A finger on top of our drone has to work a small switch deep inside, and this piece passes the push on. Heights are from the ground.

The switch's button is 2.2 mm across, with its top at z 18.0. It clicks at 4 N after 0.2 mm. Keep the force on it below about 15 N, however hard someone presses. Round the same axis is a guide, part of a lid that can take a hard thumb: its bore is 3.8 mm under a small chamfer at the top, z 24.7, and 3.7 mm at the bottom, z 19.5. The guide's top face is about 6 mm across.

Above it is a flexible strip with its underside at z 30.0. It is fitted later, and the finger bends it down. Tolerances must never leave the switch pressed. The piece is dropped in from above and must not fall through or get lost. 200,000 a year.

A rigid pin would pass a thumb's whole force to the switch. This one has a stem of TPE, 85 Shore A, so that the pin is its own spring, under a collar and top of hard PP.

The pin is 3.4 mm across, for easy play in the guide, and reaches from the switch up to z 29.5. That leaves 0.5 mm under the strip, so stacked tolerances don't press the switch.

A collar, 5.4 mm across and 1.2 mm thick, sits 1 mm above the guide. After that stroke it lands, and the lid takes most of the rest. By then the switch has moved 0.2 mm and the stem has shortened by 0.8 mm; at about 13 N/mm that is 10 to 11 N, enough to click and below the limit.

The collar has to be hard, because it bears on a ring only 0.5 mm wide. In the stem's TPE it would give at roughly 50 N/mm, and about a fifth of any further push would go down the stem: 50 N on the plunger would put some 19 N on the switch, 4 N over the limit. So the collar and all above it are moulded first, in PP, and the 7.7 mm of stem below is moulded onto them as a second shot, in a grade of TPE that bonds to PP.

The PP hardly gives, but the lid does, and each 0.1 mm that the guide sinks adds 1.3 N to the switch. I ask the lid's designer to keep that to 0.3 mm under 50 N. The stem is then shortened by 0.8 + 0.3 = 1.1 mm at most, which puts 14.3 N on the switch, within the limit.

The collar also stops the plunger falling through, and the strip keeps it in. Both ends are chamfered. The mould parts under the collar, where the shape is widest and the TPE meets the PP.

The part in OpenSCAD (millimetres):

```openscad
// Button plunger.
// A soft stem under a hard stop collar and top. It drops into its guide from above, and is kept there by the top strip.

$fn = 96;

TOP = 31.2;
DRAFT = 1;
FINE = 0.6;
STRIP_T = 1.2;
LEAD = 0.3;
BOARD_T = 0.8;
BOARD_Z = 14.7;
BOARD_TOP = BOARD_Z + BOARD_T;
SWITCH_H = 2.5;
PLUNGER_D = 3.4;
COLLAR_D = 5.4;
COLLAR_T = 1.2;
PLUNGER_PLAY = 0.5;  // the play keeps tolerances from holding the switch down
GUIDE_TOP = 24.7;
PLUNGER_STROKE = 1;  // then the collar lands on the guide; the soft stem, 13 N/mm, has put 11 N on the switch
PLUNGER_FOOT = BOARD_TOP + SWITCH_H;
PLUNGER_TOP = TOP - STRIP_T - PLUNGER_PLAY;
COLLAR_Z = GUIDE_TOP + PLUNGER_STROKE;

// Half profile of a boss about z, d across at height root and drawn in toward tip; lead chamfers its tip.
module peg(d, root, tip, draft = FINE, lead = LEAD) {
    way = sign(tip - root);
    r0 = d / 2;
    r1 = r0 - abs(tip - root) * tan(draft);
    polygon([
        [0, root],
        [r0, root],
        [r1, tip - way * lead],
        [r1 - lead, tip],
        [0, tip]
    ]);
}

module button_plunger() {
    rotate_extrude()
        union() {
            // first shot, in PP: the collar and all above it
            peg(COLLAR_D, COLLAR_Z, COLLAR_Z + COLLAR_T, DRAFT);
            peg(PLUNGER_D, COLLAR_Z, PLUNGER_TOP);
            // second shot, in TPE of 85 Shore A: the stem
            peg(PLUNGER_D, COLLAR_Z, PLUNGER_FOOT);
        }
}

button_plunger();
```
